Infrared sensors of a cleaning robot look forward through its bumper. They need a cover that passes infrared light, hides them from view and survives knocks at 0.32 m/s with 3.7 kg behind them.

Datum: floor under the robot's centre, x to the tail, z up.

- Three sensors look out at z 46, straight ahead and 50° to each side, through openings 12 mm high.
- The bumper's outer face is a cone: radius 173.7 at z 34 and 171.6 at z 71. The cover lies flush with it.
- The bumper's wall is 3.8 mm thick; at least 1.5 mm must remain behind the cover.
- A lip ends at z 32.5 and a bevel begins at z 72.7. The bumper ends at x -7.
- It should look like one dark band round the front.
- One per robot, 100,000 robots a year.

The energy of a knock is 0.5 × 3.7 × 0.32² = 0.19 J, repeated for years. Polycarbonate takes this without cracking, and a dark grade that passes infrared hides the sensors. One moulded band covers all three, so no joint shows.

It is 2 mm thick and leaves 1.8 mm of the bumper's wall behind it. The band runs from z 34 to 71, between lip and bevel. Its long edges taper inward by 12°, so it centres itself as it enters its seat, where it is glued. The ends have 4 mm corners.

The ends stop at x -14. The piece is drawn from its mould along the robot, and there the wall still stands 4.6° off that direction, enough to release. Carried on to the robot's middle, the wall would lie parallel to the draw. No slide is needed.

The model, in CadQuery:

```python
"""Bumper window."""

import math
import cadquery as cq

SILL = 22
BODY_R, WALL_LEAN = 171.7, 3.3
BUMPER_OUT = 2.7
WINDOW_Z0, WINDOW_Z1, WINDOW_END, WINDOW_T, WINDOW_BEVEL = 34, 71, -14, 2, 12


def tan(degrees):
    return math.tan(math.radians(degrees))


def wall_r(z):
    """Radius of the leaning side wall at a height."""
    return BODY_R - (z - SILL) * tan(WALL_LEAN)


def window_band():
    """The window with its bevelled edges and round ends."""
    z0, z1, bevel = WINDOW_Z0, WINDOW_Z1, tan(WINDOW_BEVEL)
    corners = ((z0 + WINDOW_T * bevel, -WINDOW_T), (z0, 0), (z1, 0), (z1 - WINDOW_T * bevel, -WINDOW_T))
    ring = (
        cq.Workplane("XZ")
        .polyline([(bumper_r(z) + depth, z) for z, depth in corners])
        .close()
        .revolve(360, (0, 0), (0, 1))
    )
    ends = (
        cq.Workplane("XY")
        .box(WINDOW_END + 200, 400, z1 - z0 + 0.4)
        .edges("|Y and >X")
        .fillet(4)
        .translate(((WINDOW_END - 200) / 2, 0, (z0 + z1) / 2))
    )
    return ring.intersect(ends)


def bumper_r(z):
    return wall_r(z) + BUMPER_OUT


result = window_band()
```
